Each landing skid of a light aircraft carries a hollow streamlined body outboard of it, and this piece closes the body's front end. The body is a box tube 60 mm wide and 80 mm high with 1 mm walls; take its front edge and its axis as the datum. A hanger on the inboard side holds the tube with two M4 screws, 44 mm behind the front edge and 8 mm above and below the axis, and the thin wall gives them nothing to bite on, so this piece has to. Body and ends weigh about 0.4 kg and see 5 g in a hard landing, shared by two hangers. It lives outdoors near grass and gravel. One shape should serve left and right, 24 a year.

Besides closing the tube, the nose must give the hanger's screws a thread 44 mm inside it. Sintered PA12 makes the taper, the plug and the screw block as one piece without a tool.

The outside starts at the tube's 60 × 80 mm and runs over 65 mm to a 2 mm tip on the inboard face. That face stays flat, and the shape is symmetrical about its mid height, so one piece fits both sides.

A plug 12 mm deep enters the tube with 0.1 mm all round for glue. On the inboard side a block 9 mm thick and 32 mm high runs on to 56 mm, with two 5 mm holes for M4 melt-in inserts. Each hanger carries only 0.4 × 5 × 9.81 / 2 = 10 N, so the inserts are far from their limit. The inside is hollowed from the rear, which saves powder and lets the loose powder out; at the joint the walls are about 3 mm on three sides and 10 mm on the inboard one.

CAD program (CadQuery, mm):

```python
"""Skid body nose."""

import cadquery as cq

SIDES = (-1, 1)
BOND = 0.1  # glue line
SPONSON_W = 60
SPONSON_H = 80
SPONSON_WALL = 1
SPONSON_NOSE = 65
SPONSON_PLUG = 56
HANGER_IN = 44
HANGER_BOLT = 8

length = SPONSON_NOSE

w, h = SPONSON_W / 2 - SPONSON_WALL - BOND, SPONSON_H / 2 - SPONSON_WALL - BOND

end = (
    cq.Workplane("XY")
    .rect(SPONSON_W, SPONSON_H)
    .workplane(offset=3)
    .rect(SPONSON_W, SPONSON_H)
    .workplane(offset=length - 3)
    .moveTo(1 - SPONSON_W / 2, 0)
    .rect(2, 2)
    .loft(ruled=True)
)

plug = cq.Workplane("XY").rect(2 * w, 2 * h).extrude(-12)
tongue = (
    cq.Workplane("XY")
    .moveTo(4.5 - w, 0)
    .rect(9, 2 * (HANGER_BOLT + 8))
    .extrude(-SPONSON_PLUG)
)
end = end.union(plug).union(tongue)

plug_room = cq.Workplane("XY").moveTo(3.5, 0).rect(2 * w - 11, 2 * h - 4).extrude(-13)
end_room = (
    cq.Workplane("XY")
    .moveTo(3.5, 0)
    .rect(2 * w - 11, 2 * h - 4)
    .workplane(offset=0.85 * length)
    .moveTo(5 - SPONSON_W / 2, 0)
    .rect(2, 2)
    .loft()
)
end = end.cut(plug_room).cut(end_room)

bolts = (
    cq.Workplane("YZ")
    .pushPoints([(s * HANGER_BOLT, -HANGER_IN) for s in SIDES])
    .circle(5 / 2)
    .extrude(-SPONSON_W / 2)
)

result = end.cut(bolts)
```
